This link of a welding robot joins the shoulder to the elbow.

- Datum: shoulder axis and shoulder mounting face. The elbow axis is parallel, 760 mm above; its face lies 48 mm nearer the robot's middle.
- Shoulder reducer: output hub 160 mm, with eighteen M10 threads in three clusters about 30°, 150° and 270° (68 mm radius at ±8° and ±24°, 50 mm at ±11°). Its fixed case, 186 mm across, ends 6 mm short of the face; the case's flange, 221 mm across, and its screw heads end 30 mm short.
- Elbow reducer: hub 110 mm, twelve M8 on 44 mm radius at ±10° and ±30° about 0°, 120° and 240°. Case 130 mm, also 6 mm short; flange 159 mm, its screw heads 24 mm short.
- Grease enters each reducer on its axis, through an M10 port in this arm. A 32 mm O-ring in the hub's face seals round it.
- Buffers strike its flanks 117.5 mm beside the shoulder axis and 86.5 mm beside the elbow axis.
- A 29 mm cable conduit runs along the outer side, under a cover.
- Zero setting: an 8 mm key locks the arm to the shoulder's housing, 133 to 161 mm above the shoulder axis. A 6 mm pin locks it to the elbow's, 99 mm from the elbow axis at 141°.
- Peak torques: 2,700 N m at the shoulder, 1,000 at the elbow.
- 500 a year.

Stiffness and blows from the buffers settle the material. Aluminium of the same section would bend about 2.4 times as much, so I use ductile iron, sand cast.

The waist is a channel open to the outside, 120 mm wide and 105 mm deep with 16 mm side walls. At 2,700 N m the walls alone carry about 25 MPa. The channel also houses the conduit, and its rims take the cover's screws. Pockets in the inner face lighten the web. Near the elbow the arm cranks inward to meet the 48 mm step.

Each hub is centred in a short bore and clamped through a floor, 22 mm thick at the shoulder and 18 mm at the elbow. Eighteen M10 screws at 45 kN, with friction 0.15, hold about 7.5 kN m. Wider counterbores clear the reducers' fixed cases. Both hubs are milled in one set-up, which keeps the axes parallel.

The model, in build123d:

```python
"""Lower arm.

The origin is on the shoulder axis, in the robot's middle plane; z runs up the arm, and angles count from x toward z.
The shoulder's mounting face is at y = -150, the elbow's at y = -102.
"""

import math
from collections import namedtuple
from build123d import *

Holes = namedtuple("Holes", "axis mouth end d spots kind", defaults=["through"])  # through, flat, reamed, reamed through, tapped, tapped through
Seat = namedtuple("Seat", "axis mouth floor d at lead", defaults=[(0, 0), 0])  # a machined bore; lead: its lead-in chamfer
Cycloid = namedtuple("Cycloid", "body flange_d start seat flange face hub gear_hub stem bolts circle screw")
PITCH = {3: 0.5, 4: 0.7, 5: 0.8, 6: 1, 8: 1.25, 10: 1.5, 12: 1.75, 16: 2}
CLEAR = {3: 3.4, 4: 4.5, 5: 5.5, 6: 6.6, 8: 9, 10: 11, 16: 18}
CENTRE = [(0, 0)]


def polar(r, angle, at=(0, 0)):
    return at[0] + r * math.cos(math.radians(angle)), at[1] + r * math.sin(math.radians(angle))


def grid(us, vs):
    return [(u, v) for u in us for v in vs]


def shifted(places, at):
    return [(u + at[0], v + at[1], *rest) for u, v, *rest in places]


def oblong(u0, u1, v0, v1, r=0):
    return [(u0 + r, v0 + r, r), (u1 - r, v0 + r, r), (u1 - r, v1 - r, r), (u0 + r, v1 - r, r)]


def rounded(*corners):
    """The outline of a polygon whose corners (u, v, radius) are rounded."""
    circles = []
    for k, (u, v, r) in enumerate(corners):
        back, on = ((Vector(*corners[j % len(corners)][:2]) - Vector(u, v)).normalized() for j in (k - 1, k + 1))
        sine = on.cross(back).Z
        centre = Vector(u, v) + (back + on) * (r / abs(sine))
        circles.append((centre.X, centre.Y, math.copysign(r, sine)))
    return circles


ARM_LENGTH = 760
DRAFT = 1.5
MAIN_REDUCER = Cycloid(186, 221, 28, 46, 20, 106, 160, 40, 26, 16, 204, 10)
ELBOW_REDUCER = Cycloid(130, 159, 18, 34, 18, 82, 110, 32, 20, 16, 144, 6)
MAIN_CLUSTERS = [polar(r, middle + off) for middle in (30, 150, 270) for r, off in ((68, -24), (68, -8), (68, 8), (68, 24), (50, -11), (50, 11))]
ELBOW_CLUSTERS = [polar(44, middle + off) for middle in (0, 120, 240) for off in (-30, -10, 10, 30)]
HUB_GRIP = 22
CONDUIT_D = 29
CLAMP_EAR = 9  # from a cable clamp's bore to its screw
ZERO_PIN = 6
SHOULDER_FACE = -44  # of the motor's flange
KEY_W = 8
KEY_Z = (133, 161)
ARM_KEY_SLOT = oblong(-KEY_W / 2, KEY_W / 2, *KEY_Z, 3.5)
ARM_TOP = (0, ARM_LENGTH)
ARM_OUTLINE = [(0, 0, 118), (378, 235, -300), (378, 620, -300), (*ARM_TOP, 88), (-242, 590, -200), (-242, 240, -200)]
ARM_PARTING, ARM_FLOOR, ARM_OUT, ARM_IN, ARM_WALL = -169, -175, -250, -145, 16
ARM_PROFILE = rounded((ARM_FLOOR, -140, 0), (-112, -140, 0), (-112, 125, 60), (ARM_IN, 205, 100), (ARM_IN, 565, 100), (-79, 675, 50), (-79, 870, 0), (-136, 870, 0), (-136, 765, 80), (ARM_OUT, 555, 60), (ARM_OUT, 155, 50), (ARM_FLOOR, 25, 80))
ARM_CHANNEL = [(0, -8, 104), (378, 235, -300 - ARM_WALL), (52, 760, 10), (-60, 760, 10), (-242, 590, -200 - ARM_WALL), (-242, 240, -200 - ARM_WALL)]
LOWER_HUB_R, LOWER_HUB_Y, UPPER_HUB_R, UPPER_HUB_Y = 122, (-109, -171), 93, (-75, -140)
UPPER_POCKET, UPPER_POCKET_FLOOR = [(-42, 714, 16), (46, 714, 16), (*ARM_TOP, 77)], -123
ARM_POCKETS = [oblong(4, 32, 225, 272, 9), oblong(4, 32, 420, 467, 9), oblong(-22, 10, 520, 570, 10), oblong(26, 58, 520, 570, 10), oblong(-24, 10, 588, 652, 10), oblong(26, 58, 588, 652, 10)]
ARM_NOTCHES = [oblong(x - 20, x + 20, z - 15, z + 15, 7) for x, z in grid((-44, 80), (195, 500))]
LOWER_HUB_SEATS = [Seat("y", LOWER_HUB_Y[0], -123, 226), Seat("y", -123, -146, 192), Seat("y", -146, SHOULDER_FACE - MAIN_REDUCER.face, MAIN_REDUCER.hub, lead=0.8)]
LOWER_HUB_SPOT = Seat("y", ARM_FLOOR, LOWER_HUB_SEATS[2].floor - HUB_GRIP, 162)
LOWER_HUB_HOLES = Holes("y", LOWER_HUB_SEATS[2].floor, LOWER_HUB_SPOT.floor, CLEAR[10], MAIN_CLUSTERS)
ELBOW_FACE, UPPER_GRIP = -20, 18
UPPER_HUB_SEATS = [Seat("y", UPPER_HUB_Y[0], -81, 164, ARM_TOP), Seat("y", -81, -98, 136, ARM_TOP), Seat("y", -98, ELBOW_FACE - ELBOW_REDUCER.face, ELBOW_REDUCER.hub, ARM_TOP, 0.8)]
UPPER_HUB_SPOT = Seat("y", UPPER_POCKET_FLOOR, UPPER_HUB_SEATS[2].floor - UPPER_GRIP, 108, ARM_TOP)
UPPER_HUB_HOLES = Holes("y", UPPER_HUB_SEATS[2].floor, UPPER_HUB_SPOT.floor, CLEAR[8], shifted(ELBOW_CLUSTERS, ARM_TOP))
ARM_GREASE_TAPS = [Holes("y", holes.end, holes.mouth, 10, [at], "tapped through") for holes, at in ((LOWER_HUB_HOLES, (0, 0)), (UPPER_HUB_HOLES, ARM_TOP))]
ARM_KEY_Y = LOWER_HUB_Y[0] - 1, LOWER_HUB_Y[0] - 11
ARM_KEY_TAP = Holes("y", *ARM_KEY_Y, 4, [(0, KEY_Z[1] + 7)], "tapped")
ELBOW_ZERO_ANGLE, ELBOW_MARK_ANGLE, HUB_EAR_Y = 141, 76, (UPPER_HUB_Y[1] + 1, UPPER_HUB_Y[1] + 14)
ELBOW_ZERO_AT = polar(UPPER_HUB_R + 6, ELBOW_ZERO_ANGLE)
ARM_ZERO = Holes("y", *HUB_EAR_Y[::-1], ZERO_PIN, shifted([ELBOW_ZERO_AT], ARM_TOP), "reamed through")
MARK_Y = UPPER_HUB_Y[1]
MARK_TAP = Holes("y", MARK_Y, MARK_Y + 9, 4, [polar(UPPER_HUB_R - 5, ELBOW_MARK_ANGLE, ARM_TOP)], "tapped")
CONDUIT_X = 10
ARM_CLAMP_TAPS = Holes("y", ARM_FLOOR + 1, ARM_FLOOR + 13, 6, grid((CONDUIT_X + CONDUIT_D / 2 + CLAMP_EAR,), (290, 490)), "tapped")
ARM_DRAINS = Holes("y", ARM_FLOOR, -112, 6.6, grid((-7, 41), (188, 330, 620)))
ARM_COVER_TAPS = Holes("y", ARM_OUT, ARM_OUT + 9, 4, grid((-33, 69), (240, 380, 524)), "tapped")
CUT = Mode.SUBTRACT


def spot(axis, at, level):
    return Vector({"x": (level, at[0], at[1]), "y": (at[0], level, at[1]), "z": (at[0], at[1], level)}[axis])


def along(axis, way=1):
    return spot(axis, (0, 0), way)


def plane(axis, level):
    return {"x": Plane.YZ.offset(level), "y": Plane.XZ.offset(-level), "z": Plane.XY.offset(level)}[axis]


def sense(start, end):
    return 1 if end > start else -1


def tangents(outline, inset=0):
    """For each circle of an outline: the start, middle and end of its arc, and the end of the straight that follows."""
    circles = [(u, v, r - inset) for u, v, r in outline]
    pairs = list(zip(circles, circles[1:] + circles[:1]))
    normals = [math.degrees(math.atan2(b[1] - a[1], b[0] - a[0]) - math.acos((a[2] - b[2]) / math.dist(a[:2], b[:2]))) for a, b in pairs]
    runs = []
    for k, (a, b) in enumerate(pairs):
        sweep = (normals[k] - normals[k - 1]) % 360 - (360 if a[2] < 0 else 0)
        runs.append([polar(a[2], normals[k - 1] + sweep * share, a) for share in (0, 0.5, 1)] + [polar(b[2], normals[k], b)])
    return runs


def sketch(axis, level, outline, inset=0):
    with BuildSketch(plane(axis, level)) as drawn:
        if len(outline) == 1:
            with Locations(outline[0][:2]):
                Circle(outline[0][2] - inset)
        else:
            with BuildLine():
                for start, middle, end, following in tangents(outline, inset):
                    if math.dist(start, end) > 1e-6:
                        ThreePointArc(start, middle, end)
                    if math.dist(end, following) > 1e-6:
                        Line(end, following)
            make_face()
    return drawn.sketch.face()


def pad(axis, outline, start, end, mode=Mode.ADD, inset=0):
    extrude(sketch(axis, start, outline, inset), abs(end - start), dir=along(axis, sense(start, end)), mode=mode)


def revolved(axis, profile, spots):
    """Revolves a profile of (radius, level) corners about each spot; a third number rounds that corner."""
    corners = [(*corner, 0)[:3] for corner in profile]
    if sum(a[0] * b[1] - a[1] * b[0] for a, b in zip(corners, corners[1:] + corners[:1])) < 0:
        corners.reverse()
    with BuildPart() as turned:
        revolve(sketch("y", 0, rounded(*corners)), Axis.Z)
    upright = {"x": Rot(0, 90, 0), "y": Rot(-90, 0, 0), "z": Rot(0, 0, 0)}[axis]
    return [Pos(spot(axis, at, 0)) * upright * turned.part.solid() for at in spots]


def turn(axis, profile, spots=CENTRE, mode=Mode.ADD):
    add(revolved(axis, profile, spots), mode=mode)


def edges_at(part, axis, level):
    return [edge for edge in part.edges() if all(abs((edge @ share).dot(along(axis)) - level) < 1e-4 for share in (0, 0.4, 1))]


def boss(axis, outline, root, top, edge=0, mode=Mode.ADD, inset=0, draft=DRAFT):
    """A cast boss or pocket: it narrows by the draft from root to top, where its edge is rounded."""
    with BuildPart() as drafted:
        loft([sketch(axis, root, outline, inset), sketch(axis, top, outline, inset + abs(top - root) * math.tan(math.radians(draft)))], ruled=True)
        if edge:
            fillet(edges_at(drafted, axis, top), edge)
    add(drafted.part, mode=mode)


def tap_drill(d):
    return d - PITCH[d]


def pilot_hole(holes):
    """The drill's size, and how far it runs on, under a blind thread or a reamed hole."""
    return (tap_drill(holes.d), 2 * PITCH[holes.d]) if holes.kind == "tapped" else (holes.d - (0.25 if holes.d > 10 else 0.1), 1)


def drill(*patterns, mode=CUT):
    cutters = []
    for holes in patterns:
        way, r = sense(holes.mouth, holes.end), holes.d / 2
        profile = [(0, holes.mouth), (r, holes.mouth), (r, holes.end), (0, holes.end)]
        if holes.kind in ("tapped", "reamed"):
            d, extra = pilot_hole(holes)
            profile[3:] = [(d / 2, holes.end), (d / 2, holes.end + way * extra), (0, holes.end + way * (extra + 0.18 * d))]
        cutters += revolved(holes.axis, profile, holes.spots)
    add(cutters, mode=mode)


def bore(*seats):
    cutters = []
    for axis, mouth, floor, d, at, lead in seats:
        rim = [(d / 2 + lead, mouth), (d / 2, mouth + lead * sense(mouth, floor))] if lead else [(d / 2, mouth)]
        cutters += revolved(axis, [(0, mouth), *rim, (d / 2, floor), (0, floor)], [at])
    add(cutters, mode=CUT)


def lower_arm_skin():
    with BuildPart() as skin:
        for end in (ARM_OUT - 10, -60):
            boss("y", ARM_OUTLINE, ARM_PARTING, end)
        pad("x", ARM_PROFILE, -150, 150, Mode.INTERSECT)
        for way, radius in ((1, 16), (-1, 4)):  # the inner and the outer face's edges
            flanks = {edge for face in skin.faces() if abs(face.normal_at().Y) < 0.1 for edge in face.edges()}
            fillet([edge for face in skin.faces() if way * face.normal_at().Y > 0.1 for edge in face.edges() if edge in flanks], radius)
        for at, r, (inner, outer) in (((0, 0), LOWER_HUB_R, LOWER_HUB_Y), (ARM_TOP, UPPER_HUB_R, UPPER_HUB_Y)):
            turn("y", [(0, inner), (r - 1, inner, 2), (r + 1, outer, 2), (0, outer)], [at])
        boss("y", oblong(-22, 22, 112, 178, 5), -150, ARM_KEY_Y[0], 3)  # the zero key's block
        for angle, r in ((ELBOW_MARK_ANGLE, 11), (ELBOW_ZERO_ANGLE, 8)):
            boss("y", [(*polar(UPPER_HUB_R + out, angle, ARM_TOP), r) for out in (-3, 5)], *HUB_EAR_Y, 2)
    return skin.part


def lower_arm_rooms():
    with BuildPart() as rooms:
        boss("y", ARM_CHANNEL, ARM_OUT - 1, ARM_FLOOR + 1, 5)
        boss("y", UPPER_POCKET, -200, UPPER_POCKET_FLOOR, 5, inset=-2)
        for pocket in ARM_POCKETS:
            boss("y", pocket, -85, ARM_FLOOR + 9, 3, inset=-2)
        for notch in ARM_NOTCHES:
            boss("y", notch, -120, ARM_FLOOR + 7, 3)
    return rooms.part


with BuildPart() as arm:
    add(lower_arm_skin())
    add(lower_arm_rooms(), mode=CUT)
    bore(*LOWER_HUB_SEATS, LOWER_HUB_SPOT, *UPPER_HUB_SEATS, UPPER_HUB_SPOT)
    drill(LOWER_HUB_HOLES, UPPER_HUB_HOLES, *ARM_GREASE_TAPS, ARM_CLAMP_TAPS, ARM_COVER_TAPS, ARM_DRAINS, ARM_KEY_TAP, ARM_ZERO, MARK_TAP)
    pad("y", ARM_KEY_SLOT, *ARM_KEY_Y, CUT)

result = arm.part
```
